The worktop of a laser welding cabinet, 200 a year, must hold a work slide and the laser head's column true to each other, weigh under 25 kg, and bear 150 N m of tipping from the column: a hand's 150 N, sideways on the raised head, 993 mm up. It covers a cabinet 697 x 1037 mm. Positions in mm from its middle, x right, y back: frame nuts M8 at ±322, 0/±490; slide M6 at 106/−94/−304, −260/−194; column M8 at 1/157, −78/64, its 6 mm dowels at 24/134, −78; mast, four M5 on 54 about −53, 422; light box M3 at −279/−151, 250/322; start buttons, 30 mm over their nuts, at ±262, −442, with M3 29 to each side; 34 mm grommet at −158, 385; M36 x 1.5 gland at −195, 448; sensor leads at 136, −193 and 44, −11; earth M5 at 79, 46; cable clips M4 on top at 252, −75, below at −40/70, 368 and −70, 324.5.

Weight picks the material. At 700 x 1040 x 10 mm, aluminium weighs 20 kg and steel 57 kg. Flat 6061 tooling plate also saves facing the whole top, and it covers the cabinet with 1.5 mm over on each side.

All positions on the upper face are cut on a router in one clamping, so slide and column start from the same datum. The slide has no dowels, and its 6.6 mm holes let it shift 0.3 mm each way on its M6 screws, so it must be squared to the column with a dial gauge before they are tightened. At 10 mm the plate holds M8 threads 1.25 diameters long. 150 N m sideways, over column screws 156 mm apart, is about 480 N a screw.

The column's dowels enter one reamed hole and one slot that points at it. Together they fix place and angle, and the dowels' spacing need not be exact.

The frame screws sit in 5 mm counterbores, so low heads stay below the surface. The button holes are 34 mm, to pass the nuts. The threads for the lower clips are blind, so the worktop above them stays closed.

The model, in OpenSCAD:

```openscad
// Table top.

$fn = 96;
eps = 0.01;

M4_PITCH = 0.7;  // ISO 261 coarse
M8_CLEARANCE = 9;  // ISO 273 medium
M8_COUNTERBORE = 15;
SLOT_PLAY = 0.02;  // a dowel's room in its slot: across
SLOT_SPARE = 1;  // and each way along

TABLE_W = 700;
TABLE_D = 1040;
TABLE_T = 10;
TABLE_R = 3;
SLIDE_END_X = 161;  // motor end of the slide's body
SLIDE_Y = -227;  // centre line of the slide's body
COLUMN_X = 79;
COLUMN_BACK_Y = 6;
MAST_X = -53;
MAST_Y = 422;
LIGHT_BOX_X = -215;
LIGHT_BOX_Y = 286;
BUTTONS = grid(both(262), [-442]);
CONDUIT_AT = [-195, 448];
HARNESS_AT = [-158, 385];
HARNESS_GROMMET_D = 34;
SENSOR_Y = 33;
X_BOLTS = grid([-55, -255, -465], both(SENSOR_Y));
X_WIRE_HOLE = [-25, 34];
CLIP_D = 12;
CLIP_LEG = 8;
CLIP_REACH = CLIP_D / 2 + CLIP_LEG;
CLIP_HOLE_DEPTH = 6.5;
LEAD_D = 6;

FOOT_BOLTS = grid(both(78), [-84, 58]);
FOOT_DOWELS = [[-55, -84], [55, -84]];
FOOT_WIRES = [-35, -17];
DOWEL_D = 6;
GLAND_D = 36;
MAST_BOLTS = [[27, 0], [0, 27], [-27, 0], [0, -27]];
BEZEL_BOLTS = grid(both(29), [0]);
LIGHT_BOX_BOLTS = grid(both(64), both(36));
TUBE = 50;
BAR_L = 594;
FRAME_X = (BAR_L + TUBE) / 2;
TABLE_BOLT_YS = [-490, 0, 490];
FRAME_HEAD_DEPTH = 5;
HARNESS_D = 3 * LEAD_D;
HARNESS_CLIP_XS = [-40, 70];
LIGHT_LEAD_D = 5;
LIGHT_CLIP_AT = [-70, 335];
SLIDE_CLIP_AT = [238, -75];

function grid(firsts, seconds) = [for (a = firsts, b = seconds) [a, b]];
function both(half, middle = 0) = [middle - half, middle + half];

module at(places, origin = [0, 0]) {
    for (p = places)
        translate([origin[0] + p[0], origin[1] + p[1], 0])
            children();
}

module through(d) {
    translate([0, 0, -TABLE_T - eps])
        cylinder(d = d, h = TABLE_T + 2 * eps);
}

// A blind M4 thread, plain at its major diameter, with its pilot hole.
module tapped_m4(depth) {
    translate([0, 0, -depth])
        cylinder(d = 4, h = depth + eps);
    pilot_depth = depth + 2 * M4_PITCH;
    translate([0, 0, -pilot_depth])
        cylinder(d = 4 - M4_PITCH, h = pilot_depth);
}

module counterbored_m8() {
    through(M8_CLEARANCE);
    translate([0, 0, -FRAME_HEAD_DEPTH])
        cylinder(d = M8_COUNTERBORE, h = FRAME_HEAD_DEPTH + eps);
}

module dowel_slot() {
    hull()
        for (x = both(SLOT_SPARE))
            translate([x, 0, 0])
                through(DOWEL_D + SLOT_PLAY);
}

module slab() {
    translate([0, 0, -TABLE_T])
        linear_extrude(height = TABLE_T)
            offset(r = TABLE_R)
                square([TABLE_W - 2 * TABLE_R, TABLE_D - 2 * TABLE_R], center = true);
}

module underside_clips() {
    translate([0, 0, -TABLE_T])
        mirror([0, 0, 1]) {
            // harness clips
            at(grid(HARNESS_CLIP_XS, [HARNESS_AT[1] - HARNESS_D / 2 - CLIP_LEG]))
                tapped_m4(CLIP_HOLE_DEPTH);
            // light clip
            at([[LIGHT_CLIP_AT[0], LIGHT_CLIP_AT[1] - LIGHT_LEAD_D / 2 - CLIP_LEG]])
                tapped_m4(CLIP_HOLE_DEPTH);
        }
}

difference() {
    slab();

    underside_clips();

    // slide clip
    at([[SLIDE_CLIP_AT[0] + CLIP_REACH, SLIDE_CLIP_AT[1]]])
        tapped_m4(CLIP_HOLE_DEPTH);

    // frame
    at(grid(both(FRAME_X), TABLE_BOLT_YS)) counterbored_m8();

    // slide
    at(X_BOLTS, [SLIDE_END_X, SLIDE_Y]) through(6);

    // foot
    at(FOOT_BOLTS, [COLUMN_X, COLUMN_BACK_Y]) through(8);

    // dowels: a reamed hole sets the place, and a slot that points at it sets the angle
    at([FOOT_DOWELS[0]], [COLUMN_X, COLUMN_BACK_Y]) through(DOWEL_D);
    at([FOOT_DOWELS[1]], [COLUMN_X, COLUMN_BACK_Y]) dowel_slot();

    // mast
    at(MAST_BOLTS, [MAST_X, MAST_Y]) through(5);

    // bezels
    for (button = BUTTONS)
        at(BEZEL_BOLTS, button) through(3);

    // light box
    at(LIGHT_BOX_BOLTS, [LIGHT_BOX_X, LIGHT_BOX_Y]) through(3);

    // sensor wires
    at([X_WIRE_HOLE], [SLIDE_END_X, SLIDE_Y]) through(14);
    at([FOOT_WIRES], [COLUMN_X, COLUMN_BACK_Y]) through(14);

    // earth, under the column's foot
    at([[COLUMN_X, COLUMN_BACK_Y + 40]]) through(5);

    // buttons
    at(BUTTONS) through(34);

    // harness
    at([HARNESS_AT]) through(HARNESS_GROMMET_D);

    // gland
    at([CONDUIT_AT]) through(GLAND_D);
}
```
